To keep a 3 mm glass pane from rattling in a cabinet's side, something must hold it from inside against the frame's front lip, along the upper and lower edges of four panes, so 40,000 pieces a year. The space for it is a rebate 260 mm long that stands 7 mm out from its wall and 6 mm inwards from the glass to the frame's inner face; in that wall, starting level with the back of the glass, runs a slot 2 mm wide and 4 deep. The owner must be able to take it out by hand to change a broken pane, and put it back.

No tools and no glue means a push fit, so the strip is soft black TPE, extruded in one section and cut to 259 mm, 1 mm short of the rebate.

A tongue 3.5 mm long goes into the slot. Its core is 1.4 mm thick, but two pairs of barbs make it 2.6 mm across, so they are squeezed by 0.3 mm on each side and grip. It still pulls out, since only friction holds it.

Just one narrow lip at the strip's free edge touches the glass. It is drawn 0.3 mm into the pane, so it presses when fitted; the rest stands 0.3 mm clear. From there a 1.4 mm wall rises to the frame's inner face and a flange turns back to cover the rebate, leaving the strip hollow instead of solid. Even walls suit extrusion.

The model, in OpenSCAD:

```openscad
// Side rail strip.

$fn = 96;

DEPTH = 356;
STILE = 55;
REBATE = 7;  // for the glass, on the inner face of every frame
STRIP_H = 6;
STRIP_WALL = 1.4;
STRIP_TONGUE = 3.5;
STRIP_ROOM = 1;
SQUEEZE = 0.3;  // of the strip's barbs in their slot, and of its lip on the glass
SLOT_W = 2;
SIDE_LIGHT = DEPTH - 2 * STILE;
SIDE_RAIL_L = SIDE_LIGHT + 2 * REBATE;
TONGUE_LOW = (SLOT_W - STRIP_WALL) / 2;
TONGUE_HIGH = (SLOT_W + STRIP_WALL) / 2;
BARBS = [for (b = [[0, false], [3, true], [3, false], [6, true], [6, false]])
    [STRIP_TONGUE * (b[0] / 7 - 1), b[1]]];
STRIP_SECTION = concat(
    [for (b = BARBS) [b[0], b[1] ? -SQUEEZE : TONGUE_LOW]],
    [
        [REBATE - STRIP_WALL, TONGUE_LOW],
        [REBATE - STRIP_WALL / 2, -SQUEEZE],
        [REBATE, -SQUEEZE],
        [REBATE, STRIP_H],
        [0, STRIP_H],
        [0, STRIP_H - STRIP_WALL],
        [REBATE - STRIP_WALL, STRIP_H - STRIP_WALL],
        [REBATE - STRIP_WALL, TONGUE_HIGH]
    ],
    [for (i = [len(BARBS) - 1 : -1 : 0])
        [BARBS[i][0], BARBS[i][1] ? SLOT_W + SQUEEZE : TONGUE_HIGH]]
);
length = SIDE_RAIL_L - STRIP_ROOM;

module strip(section, length) {
    rotate([90, 0, 90])
        linear_extrude(height = length, center = true)
            polygon(section);
}

strip(STRIP_SECTION, length);
```
